At the tail of a drone's body, two decks 54 mm apart need closing across the end and round both cut-off corners. The wall also carries the operator's display and a service socket. It holds no arm; the arms are clamped further in.

From the body's centre, x to the right, heights from mid-bay:
- The end face lies at y = −264 out to x = ±100.3. Each corner face then runs to (±131.7, −219.2), square to an arm at 35° to the x axis.
- A 30 mm arm tube passes through each corner face at (±116.7, −240.7), at mid-height.
- M3 screws come through both decks at y = −252, x = −52, 0 and 52.
- Display: x = 48, height −1, two M3 screws 30 apart.
- Socket: body 36 by 9, x = −13, height +12, two M3 screws 46 apart.

The bay needs air. Water that gets in drains through the deck. Build rate: 100 a year.

One strip of 1.5 mm 5052-H32 can cover the end and both corners, with a 55° bend at each side. That leaves no joint at either bend. It is laser-cut, so all the openings come with the outline.

Two 20 mm flanges, 160 mm long, meet the decks and carry six 4.2 mm holes for pressed-in M3 nuts. They end before the corner bends, with 2 mm reliefs. The corner panels have no flanges and are 53.6 mm high, so they slip between the decks.

Each arm hole is 31 mm, half a millimetre clear all round, so the tube never loads the sheet. Above and below it stand five upright slots, 3 mm wide and 6 to 10 mm long. They follow the round hole and let the bay breathe.

The socket's opening is 36.6 by 9.6 mm, 0.3 mm clear on each side. Display and socket screws pass through 3.4 mm holes.

CAD program (build123d, mm):

```python
"""Tail wall. Built facing the nose and turned into its place, so x runs the other way."""

from math import cos, radians, sin, sqrt, tan
from build123d import *

UP = (Align.CENTER, Align.CENTER, Align.MIN)
SIDES = (1, -1)
CLEAR = {3: 3.4, 4: 4.5, 5: 5.5, 6: 6.6}  # ISO 273 medium
CLINCH = {3: (4.2, 6.3, 1.5), 4: (5.4, 7.9, 2), 5: (6.4, 8.7, 2)}  # self-clinching nuts: shank, body, height
WHEELBASE = 1500
ROTOR_XY = WHEELBASE / 2 / sqrt(2)
ARM_ANGLE, ARM_Z = 35, 332
ARM_REACH = 505  # rotor axis to the body's corner
BODY_X, BODY_Y = 132, 264  # half width, half length
BAY_H = 54
ROOT = Vector(ROTOR_XY, ROTOR_XY) - Vector(cos(radians(ARM_ANGLE)), sin(radians(ARM_ANGLE))) * ARM_REACH
END_X = ROOT.X - (BODY_Y - ROOT.Y) * tan(radians(ARM_ANGLE))
WINDOW_Y = 159
WALL_T, BEND_R, FLANGE, RELIEF = 1.5, 1.5, 20, 2
WEB_H = BAY_H - 0.4
END_FLANGE_X = 80
BULKHEAD_Y = WINDOW_Y + 1
RAIL_X, END_Y, BULKHEAD_LINE = BODY_X - 12, BODY_Y - 12, BULKHEAD_Y + 10  # screw lines in the flanges
SIDE_SCREW_YS = (-180, -140, 10, 140, 180)
LID_SCREW_XS = (-52, 0, 52)
BULKHEAD_SCREW_X = 94
VENT_W, VENT_PITCH, VENT_TOP, VENT_LENGTHS = 3, 8, 24, (10, 7, 6, 7, 10)
DISPLAY_X = 48
DISPLAY_Z = 331
DISPLAY_SCREWS = 30
SOCKET_X, SOCKET_Z, SOCKET_W, SOCKET_H, SOCKET_SCREWS = -13, 344, 36, 9, 46
TUBE_D = 30


def along_arm(depth, across=0, sx=1, sy=1):
    """A point in plan, `depth` in from a corner of the body."""
    a = radians(ARM_ANGLE)
    return (sx * (ROOT.X - depth * cos(a) - across * sin(a)), sy * (ROOT.Y - depth * sin(a) + across * cos(a)))


WALL_ROWS = [*[[(s * RAIL_X, y) for y in SIDE_SCREW_YS] for s in SIDES], *[[(x, e * END_Y) for x in LID_SCREW_XS] for e in SIDES],
             *[[(x, e * BULKHEAD_LINE) for x in (-BULKHEAD_SCREW_X, *LID_SCREW_XS, BULKHEAD_SCREW_X)] for e in SIDES]]


def rod(start, way, diameter, length, mode=Mode.ADD):
    """A round boss, or a hole, in the part that is being built."""
    with Locations(Plane(start, z_dir=way)):
        Cylinder(diameter / 2, length, align=UP, mode=mode)


def bore(start, way, diameter, length):
    rod(start, way, diameter, length, Mode.SUBTRACT)


def block(x, y, z, radius=0, mode=Mode.ADD):
    """A block between two values of each coordinate, with rounded upright edges."""
    with BuildSketch(Plane.XY.offset(min(z))) as plan:
        with Locations((sum(x) / 2, sum(y) / 2)):
            size = abs(x[1] - x[0]), abs(y[1] - y[0])
            RectangleRounded(*size, radius) if radius else Rectangle(*size)
    extrude(plan.sketch, amount=abs(z[1] - z[0]), mode=mode)


def folded_section(points, thickness, radius, plane):
    """The section of bent sheet whose outer face runs anticlockwise through the points."""
    points = [Vector(p) for p in points]
    normals = [(b - a).normalized().rotate(Axis.Z, 90) for a, b in zip(points, points[1:])]
    shifts = [normals[0], *((a + b) / (1 + a.dot(b)) for a, b in zip(normals, normals[1:])), normals[-1]]
    inner = [p + n * thickness for p, n in zip(points, shifts)]
    with BuildSketch(plane) as section:
        with BuildLine():
            FilletPolyline(*points, radius=radius + thickness)
            FilletPolyline(*inner, radius=radius)
            Line(points[0], inner[0])
            Line(points[-1], inner[-1])
        make_face()
    return section.sketch


def channel(face, plane, flange=FLANGE):
    """The section of a wall: a web at `face` and two flanges that point to its lower side."""
    return folded_section([(face - flange, -BAY_H / 2), (face, -BAY_H / 2), (face, BAY_H / 2), (face - flange, BAY_H / 2)], WALL_T, BEND_R, plane)


def flange_holes(places, diameter, flanges=SIDES):
    for x, y in places:
        for s in flanges:
            bore((x, y, 0), (0, 0, s), diameter, BAY_H)


def end_wall():
    """A wall for the nose, with the two corner panels that the arms pass through."""
    tip = along_arm(0, 0.5 - (BODY_X - ROOT.X) / sin(radians(ARM_ANGLE)))
    relief_z = BAY_H / 2 - WALL_T - BEND_R - 1
    with BuildPart() as part:
        extrude(folded_section([tip, (END_X, BODY_Y), (-END_X, BODY_Y), (-tip[0], tip[1])], WALL_T, BEND_R, Plane.XY), amount=WEB_H / 2, both=True)
        for s in SIDES:
            block((-END_FLANGE_X - RELIEF, END_FLANGE_X + RELIEF), (0, BODY_Y), (s * relief_z, s * BAY_H), mode=Mode.SUBTRACT)
        extrude(channel(BODY_Y, Plane.YZ), amount=END_FLANGE_X, both=True)
        flange_holes(WALL_ROWS[2], CLINCH[3][0])
        for s in SIDES:
            out = Vector(s * cos(radians(ARM_ANGLE)), sin(radians(ARM_ANGLE)))
            with BuildSketch(Plane((s * ROOT.X, ROOT.Y, 0), x_dir=out.rotate(Axis.Z, 90), z_dir=out)):
                Circle(TUBE_D / 2 + 0.5)
                for i, length in enumerate(VENT_LENGTHS):
                    with Locations(*[((i - len(VENT_LENGTHS) // 2) * VENT_PITCH, e * (VENT_TOP - length / 2)) for e in SIDES]):
                        SlotOverall(length, VENT_W, rotation=90)
            extrude(amount=-WALL_T, mode=Mode.SUBTRACT)
    return part.part


def web_holes(places, diameter):
    for x, z in places:
        bore((x, BODY_Y, z - ARM_Z), (0, -1, 0), diameter, WALL_T)


with BuildPart() as part:
    add(end_wall())
    web_holes([(-DISPLAY_X + s * DISPLAY_SCREWS / 2, DISPLAY_Z) for s in SIDES], CLEAR[3])
    web_holes([(-SOCKET_X + s * SOCKET_SCREWS / 2, SOCKET_Z) for s in SIDES], CLEAR[3])
    with BuildSketch(Plane.XZ.offset(-BODY_Y)):
        with Locations((-SOCKET_X, SOCKET_Z - ARM_Z)):
            RectangleRounded(SOCKET_W + 0.6, SOCKET_H + 0.6, 2)
    extrude(amount=WALL_T, mode=Mode.SUBTRACT)

result = part.part
```
